Design the upper half of the gear case that turns the robot's head. Origin: neck axis on the seam plane; x left, y back, z up.

- Motor along x: 25 mm can, 20.1 mm wide, 15.1 mm over its flats, front at x = −2.6, axis y = −1.5. Front boss 6.1 mm, tail 10 mm, terminals ±7.6 mm from the axis.
- Worm wheel at (6.0, −11.6): 16 mm across, its pinion up to z = 7.5, on a fixed 2 mm pin ending at z = 10.
- Crank at (12.4, 0): 22.6 mm gear from z = 3.5 to 7.3, then a 20.2 mm hub to 9.2 that needs a bearing. Below, it turns on a 2 mm pin fixed in the lower half, up to z = 8. Its own crank pin, near z = 19, pushes sideways with up to 10 N.
- Head lever: underside at z = 17.5, radius 9.8 mm; it mustn't drop over 0.5 mm.
- Lower half: 2 mm screws from below at (−24.3, −16.8) and (22.6, −16.8).
- Torso ribs: inner faces x = ±23.4; notches from y = −21.6 to 13.2, up to z = 9.3.

50,000 a year.

The lid has to hold motor, wheel and crank in line, so one moulding carries all three seats. PA6 is tough and wears well, greased, against a turning hub.

The crank's hub runs in a 20.5 mm hole through the 1.3 mm top wall, with 0.15 mm of play a side. The worm wheel's pin ends above that wall, so a small boss outside closes its blind hole. Inside, a post stops the pinion with 0.12 mm of end play.

A bulkhead takes the motor's front boss, pads hold its flat, and half-round notches in the end wall let tail and terminals out. The lid is 9.2 mm high to fit the torso's notches. Four outer fins, two in front and two behind, stand 0.25 mm inside the ribs and fix it sideways.

A pad rises to z = 17.0, so the lever can sink only 0.5 mm. The screws come from below, so the lid has the threads, with spigots 1.2 mm high that locate the halves. All of it draws along z, without slides.

CAD program (CadQuery, mm):

```python
"""Neck case lid."""

from math import cos, radians, sin, tan
import cadquery as cq


def slope(angle):
    return tan(radians(angle))


def polar(radius, angle, centre=(0, 0)):
    return centre[0] + radius * cos(radians(angle)), centre[1] + radius * sin(radians(angle))


RIB = 1.3
DRAFT = 0.7
LEAST_DRAFT = 0.6
PLAY = 0.15
FAR = 70  # beyond every shell
PILOT_D = 1.7
CLEAR_D = 2.3
BOSS_D, SPIGOT_H = 4.4, 1.2
MODULE = 0.5
PINION_TEETH = 9
GEAR_T = 2
GEAR_PIN_L = 16
END_PLAY, PIN_BORE = 0.12, 2.02  # at each end of a gear; the pins slip into blind holes and are shut in
MOTOR_FLATS = 15.1
MOTOR_L = 25
MOTOR_BOSS_D = 6.1
MOTOR_TAIL_D = 10
MOTOR_TABS = 7.6
CASE_W = 9.6
CASE_WALL = 1.3
NECK_DRIVE_Z, NECK_CASE_H = 198.5, 9.2
WORM_D = 5
WORM_TEETH = 30
CRANK_TEETH = 44
CRANK_X = 12.4
CRANK_HUB_D = 20.2
WORM_WHEEL_AT = polar(MODULE * (PINION_TEETH + CRANK_TEETH) / 2, 241, (CRANK_X, 0))
WORM_Y = WORM_WHEEL_AT[1] + (MODULE * WORM_TEETH + WORM_D) / 2 + 0.05
NECK_MOTOR_FACE = WORM_WHEEL_AT[0] - 8.6
CRANK_LEVEL, CRANK_T, WORM_PIN_RISE = 3.5, 3.8, 2
NECK_CASE = (NECK_MOTOR_FACE - MOTOR_L - PLAY - CASE_WALL, -21.6, 27.4, 13.2)  # the motor's tail and terminals pass its end wall
NECK_CASE_SCREWS, NECK_RIB_X = [(-24.3, -16.8), (22.6, -16.8)], 23.4
LEVER_Z = 216
POST_D = 16


def grown(oblong, by):
    """An oblong (x0, y0, x1, y1) moved outward."""
    x0, y0, x1, y1 = oblong
    return x0 - by, y0 - by, x1 + by, y1 + by


def outline(oblong, z, r=0):
    """An oblong at height z, with corners of radius r."""
    x0, y0, x1, y1 = oblong
    sketch = cq.Sketch().rect(x1 - x0, y1 - y0)
    if r:
        sketch = sketch.vertices().fillet(r)
    return sketch.moved(cq.Location(((x0 + x1) / 2, (y0 + y1) / 2, z)))


def prism(oblong, z0, z1, draft=DRAFT, r=0):
    """The oblong at z0, growing by its draft toward z1; a negative draft narrows it."""
    end = grown(oblong, (z1 - z0) * slope(draft))
    return cq.Workplane().placeSketch(outline(oblong, z0, r), outline(end, z1, r)).loft(ruled=True)


def post(d, z0, z1, at=(0, 0), draft=DRAFT):
    """A round post or hole, d across at z0, growing by its draft toward z1."""
    end_r = d / 2 + abs(z1 - z0) * slope(draft)
    return (
        cq.Workplane("XZ", origin=(at[0], at[1], 0))
        .polyline([(0, z0), (d / 2, z0), (end_r, z1), (0, z1)])
        .close()
        .revolve(360, (0, 0, 0), (0, 1, 0))
    )


def rod(d, x0, x1, y):
    """A round rod along x, in the seam."""
    return cq.Workplane("YZ", origin=(x0, y, 0)).circle(d / 2).extrude(x1 - x0)


inside = NECK_CASE_H - CASE_WALL

# the room inside the shell
room = prism(grown(NECK_CASE, -CASE_WALL), -1, inside, -DRAFT, r=2.2)
for at in NECK_CASE_SCREWS:
    room = room.cut(post(BOSS_D, 0, FAR, at))

# bulkhead before the motor, and two pads for its flats
x = NECK_MOTOR_FACE + 0.15
room = room.cut(prism((x, WORM_Y - 4.8, x + 1.2, WORM_Y + 4.8), 0, CASE_W))
for x in (NECK_MOTOR_FACE - 4, NECK_MOTOR_FACE - 18):
    room = room.cut(prism((x, WORM_Y - 5, x + RIB, WORM_Y + 5), MOTOR_FLATS / 2 + 0.05, CASE_W + 1))

room = room.union(post(MODULE * WORM_TEETH + 2, -1, GEAR_T, WORM_WHEEL_AT, -DRAFT))
room = room.cut(post(4, CRANK_LEVEL + CRANK_T + 0.2 + END_PLAY, FAR, WORM_WHEEL_AT))

case = prism(NECK_CASE, 0, NECK_CASE_H, -DRAFT, r=3.5)
for x in (-NECK_RIB_X + 0.25, NECK_RIB_X - 0.25 - RIB):  # fins that lie between the ribs of the torso
    case = case.union(prism((x, NECK_CASE[1] - 1.6, x + RIB, NECK_CASE[3] + 1.6), 0, NECK_CASE_H - 1, -DRAFT))
case = case.cut(room)

# spigots, and pilot holes with a lead-in
for at in NECK_CASE_SCREWS:
    case = (
        case.union(post(BOSS_D, 0, -SPIGOT_H, at, -4))
        .cut(post(PILOT_D, -SPIGOT_H, -SPIGOT_H + 7.5, at, -LEAST_DRAFT))
        .cut(post(CLEAR_D, -SPIGOT_H, -SPIGOT_H + 0.5, at, -40))
    )

case = case.cut(rod(MOTOR_BOSS_D + 0.1, NECK_MOTOR_FACE - 0.5, NECK_MOTOR_FACE + 2, WORM_Y))

# the motor's tail and its two terminals are laid into the seam
x = NECK_CASE[0]
for d, aside in ((MOTOR_TAIL_D + 0.1, 0), (2.4, -MOTOR_TABS), (2.4, MOTOR_TABS)):
    case = case.cut(rod(d, x - 0.5, x + CASE_WALL + 0.5, WORM_Y + aside))

pin_end = GEAR_PIN_L / 2 + END_PLAY + WORM_PIN_RISE
case = case.union(post(4.6, NECK_CASE_H, pin_end + 1.2, WORM_WHEEL_AT, -DRAFT))
case = case.union(
    prism((-POST_D / 2 - 1.4, -4, -POST_D / 2 + 0.4, 4), NECK_CASE_H, LEVER_Z - NECK_DRIVE_Z - 0.5, -DRAFT)
)  # keeps the lever on the post when it slips
case = case.cut(post(PIN_BORE, 0, pin_end, WORM_WHEEL_AT, 0))
case = case.cut(post(CRANK_HUB_D + 2 * PLAY, inside - 1, FAR, (CRANK_X, 0), 0))

result = case
```
